Gas that collects under the roof of an oil-filled power transformer must run on to a gas relay, and this pipe is the first length of that line, from the roof to a bellows ahead of the relay. With the centre of its lower end face as datum, its axis rises 192 mm to meet an outgoing axis that climbs at 1.5° and ends 480 mm further on; a 20 mm thick flange with an 89.2 mm hole goes on each end, the ports beyond are 80 mm in bore, and a level 33.7 mm gas pipe enters at 192 mm height from the side opposite the bellows, ending 70 mm past the upright axis. It carries oil at up to 100 °C, full vacuum during filling and 0.55 bar in service, outdoors at −25 to +40 °C; 60 are needed a year.

Gas must find no high pocket between roof and relay, so the pipe is one bent length of 88.9 × 4 mm S235 tube. Its 80.9 mm bore is no narrower than the 80 mm ports.

The bend turns through 88.5° instead of a right angle, which gives the outgoing leg its climb: 480 × sin 1.5° = 12.6 mm.

The bend radius is 135 mm and uses 135 × tan 44.25° = 132 mm of each leg. That leaves 60 mm straight at the foot: 20 mm in the flange and 40 mm clear above it. A radius of 180 mm would need 175 mm, where only 172 mm remain above the flange.

A 34 mm hole in the outside of the bend takes the gas pipe with 0.3 mm of play for welding.

Pressure asks little of the wall: 0.055 × 80.9 / (2 × 4) = 0.6 MPa.

The model, in CadQuery:

```python
"""Relay pipe. From the roof to the bellows; the turrets' gas pipe enters its bend.
The origin lies on the roof, 28 mm below the centre of the pipe's lower end face."""

from math import cos, radians, sin, tan
import cadquery as cq

GASKET_GAP = 3
HIGH_Z = 3060
ROOF_T = 20
HIGH_TOP = HIGH_Z + ROOF_T
DN25, DN80 = (33.7, 3.2), (88.9, 4)
LARGE_BEND = 135
SLIP = 0.3  # a hole is this much over the pipe or boss that is welded into it
HOLE_25 = round(DN25[0] + SLIP, 1)
SEAT_T = 25
RELAY_Z = 3300
RELAY_SLOPE = 1.5
RELAY_PIPE_L = 480


def relay_point(along):
    """A point (x, z) of the relay pipe's axis, seen from the origin on the roof."""
    return (-along * cos(radians(RELAY_SLOPE)), RELAY_Z - HIGH_TOP + along * sin(radians(RELAY_SLOPE)))


foot_z = SEAT_T + GASKET_GAP
axis_z = RELAY_Z - HIGH_TOP
# distance from the corner of the axis to either end of the bend
bend_l = LARGE_BEND * tan(radians(90 - RELAY_SLOPE) / 2)

path = (
    cq.Workplane("XZ")
    .moveTo(0, foot_z)
    .lineTo(0, axis_z - bend_l)
    .tangentArcPoint(relay_point(bend_l), relative=False)
    .lineTo(*relay_point(RELAY_PIPE_L))
)

pipe = (
    cq.Workplane("XY", origin=(0, 0, foot_z))
    .circle(DN80[0] / 2)
    .circle(DN80[0] / 2 - DN80[1])
    .sweep(path)
)

gas_hole = (
    cq.Workplane("YZ", origin=(0, 0, axis_z))
    .circle(HOLE_25 / 2)
    .extrude(LARGE_BEND, both=True)
)

result = pipe.cut(gas_hole)
```
